This part grips the root of a potted coil blade, 3.4 mm thick, and carries its 72 N peak thrust and 2.5 W of heat into the carriage of a linear motor. With z = 0 on the blade's mid-plane and y = 0 at the middle of the 75 mm carriage, it lies against the carriage at x 26, held by M2.5 screws at y −31.5, −16.5, −1.5 and 13.5, z ±5, that reach 4.2 mm in; fixed track parts stand at x 18.5 and z ±7.5, the winding's end turns reach x 22 and z ±2.6, and a 6.4 × 19 mm sensor board with its leads needs the space above the end turns from y 17.5. Longer motors will use the same section, and this size takes 400 a year.

The section is constant and longer motors share it, so an extrusion die pays. I saw 74 mm lengths of 6063 profile, mill and tap them, and hard anodise them, which insulates them from the winding. The threads are plugged for this, as the layer would make the M2.5 screws jam.

The profile is 7 × 14 mm and clears the track by 0.5 mm. Its groove starts 3.4 mm wide, opens to 6 mm and ends in a fork. Cast resin can't pull out of that shape, and the walls lie close round the end turns, where the heat comes out.

The eight M2.5 threads pass at z ±5. They leave 0.75 mm of wall to the groove and 0.75 mm to the outside. That is thin, but it holds. The thrust acts about 20 mm from the carriage's face, so at its peak each screw carries 9 N across and up to 14 N along its axis. Tightening loads the threads far more: 0.3 N·m pulls each screw with about 600 N, which spreads the wall with about 20 MPa, and 6063-T6 bears 170 MPa before it yields.

From y 16.5 to the end, the bar is milled down to z −1. This opens room for the sensor board and lead joints, 1.75 mm beyond the last thread.

The part in build123d (millimetres):

```python
"""Coil bar."""

from build123d import *

POLE_PITCH = 7.5
LEG_X = 26
BAR_X, BAR_H, BAR_L = 19, 14, 74
BLADE_T, BLADE_TIP = 3.4, -7
ROOT = [(19.9, BLADE_T / 2), (21.7, 3), (23.6, 2.2), (22.5, 0)]  # half of the Y that keys the blade in its bar, kept clear of the threads
BLADE_SECTION = [(BLADE_TIP, BLADE_T / 2), *ROOT, *[(x, -z) for x, z in ROOT[-2::-1]], (BLADE_TIP, -BLADE_T / 2)]
MODULES, MODULE_PITCH, BAR_HOLE_Y, BAR_ROW = 4, 2 * POLE_PITCH, -31.5, 5
BAR_HOLES = [(BAR_HOLE_Y + MODULE_PITCH * i, s * BAR_ROW) for i in range(MODULES) for s in (-1, 1)]
NOTCH_Y, NOTCH_Z = 16.5, -1  # beyond its last screws the bar is cut down, and resin holds the Hall board and the leads' joints
TO_TOP = (0, 0, 0)
TO_SIDE = (0, 90, 0)


def places(points, turn=TO_TOP):
    return [Location(p, turn) for p in points]


def bar_end():
    """The part of the coil bar that resin replaces."""
    with BuildPart() as end:
        with Locations((BAR_X, NOTCH_Y, NOTCH_Z)):
            Box(LEG_X - BAR_X, BAR_L / 2 - NOTCH_Y, BAR_H / 2 - NOTCH_Z, align=Align.MIN)
    return end.part


with BuildPart() as bar:
    with Locations((BAR_X, 0)):
        Box(LEG_X - BAR_X, BAR_L, BAR_H, align=(Align.MIN, Align.CENTER, Align.CENTER))
    with BuildSketch(Plane.XZ):
        Polygon(*BLADE_SECTION, align=None)
    extrude(amount=BAR_L / 2, both=True, mode=Mode.SUBTRACT)
    add(bar_end(), mode=Mode.SUBTRACT)
    with Locations(*places([(LEG_X, y, z) for y, z in BAR_HOLES], TO_SIDE)):
        Hole(2.5 / 2)

result = bar.part
```
